Design the tyre for the drive wheels of a small indoor robot; we need 3,000 a year. The wheel is glass-filled nylon. Its rim is 38 mm wide, with a radius of 73 mm near the middle and 72.7 at both edges. Round the middle runs a bead 1.2 mm high, 2 mm wide on top and 4 at its foot. The axle stands 80 mm above the floor. The body's arch follows the wheel at a radius of 84 mm, and the wheel can rise 1.6 mm towards it.

Each tyre normally carries about 24 N, and roughly 620 N for a moment if the robot drops 50 mm. It passes up to 2.5 N m of drive torque and must grip smooth ward floors without marking them. It must never creep round the rim or walk off it.

Grip and a lasting hold on the rim decide this part. I mould it in TPE straight over the nylon wheel, so there is no fitting or gluing, and the tyre takes the exact shape of the rim. The bead then lies in a groove of the tyre and stops it from walking sideways. Against creep only the bond holds, for rim and bead are smooth all round. A common TPE doesn't stick to nylon, so this must be a grade made for moulding onto glass-filled nylon. At 2.5 N m the pull at the rim is 2.5 / 0.073 = 34 N, spread over 2π x 73 x 38 = 17,400 mm², which is next to nothing for the joint.

The outer radius is 80 mm, to suit the axle's height, which leaves 4 mm to the arch. That makes the rubber 7 mm thick, and 5.8 over the bead. The tread is crowned by 0.5 mm, so the mould can part at the middle and draw off both ways, and the tyre turns on the spot on a narrower patch. The shoulders have only a 1.5 mm radius, which keeps the gap to the arch narrow across the full width.

The part in FreeCAD (millimetres):

```python
"""Tyre. The wheel's axis is z, which runs outward from the inner face of the wheel's hub; the rim's middle lies at z = -1.26."""

import math

import FreeCAD as App
import Part
from FreeCAD import Vector

FLANGE_T = 4.76
WHEEL_D = 160
WHEEL_X0 = 116
WHEEL_W = 38
TREAD = 7
TREAD_CROWN = 0.5
TREAD_EDGE_R = 1.5
CHEEK_X = 88
CHEEK_T = FLANGE_T
SLEEVE_X = CHEEK_X + CHEEK_T  # from the robot's middle to the outer face of the plate that carries the wheel
BEARING_W = 7
BEARING_AT = 24.5
SPACER_LENGTH = 5
HUB_AT = BEARING_AT + 2 * BEARING_W + SPACER_LENGTH
RIM_R, RIM_Z0 = WHEEL_D / 2 - TREAD, WHEEL_X0 - SLEEVE_X - HUB_AT
RIM_MIDDLE, RIM_Z1 = RIM_Z0 + WHEEL_W / 2, RIM_Z0 + WHEEL_W
RIM_SEAT = [(RIM_R - 0.3, RIM_Z0), (RIM_R, RIM_MIDDLE - 2), (RIM_R + 1.2, RIM_MIDDLE - 1), (RIM_R + 1.2, RIM_MIDDLE + 1), (RIM_R, RIM_MIDDLE + 2), (RIM_R - 0.3, RIM_Z1)]

crown_r = ((WHEEL_W / 2) ** 2 + TREAD_CROWN ** 2) / (2 * TREAD_CROWN)
crown_x = WHEEL_D / 2 - crown_r


def tread_edge(side):
    """The rounded edge's start on the tyre's side, its middle and its end on the crown; side is -1 or 1."""
    dz = WHEEL_W / 2 - TREAD_EDGE_R
    angle = math.asin(dz / (crown_r - TREAD_EDGE_R))
    x = crown_x + (crown_r - TREAD_EDGE_R) * math.cos(angle)
    return [
        Vector(x + TREAD_EDGE_R * math.cos(a), 0, RIM_MIDDLE + side * (dz + TREAD_EDGE_R * math.sin(a)))
        for a in (math.pi / 2, (math.pi / 2 + angle) / 2, angle)
    ]


low, high = tread_edge(-1), tread_edge(1)
seat = Part.makePolygon([low[0]] + [Vector(x, 0, z) for x, z in RIM_SEAT] + [high[0]])
crown = Part.Arc(high[2], Vector(WHEEL_D / 2, 0, RIM_MIDDLE), low[2])
section = Part.Wire(seat.Edges + [
    Part.Arc(*high).toShape(),
    crown.toShape(),
    Part.Arc(*reversed(low)).toShape(),
])
tyre = Part.Face(section).revolve(Vector(0, 0, 0), Vector(0, 0, 1), 360)

result = tyre
Part.show(result)
```
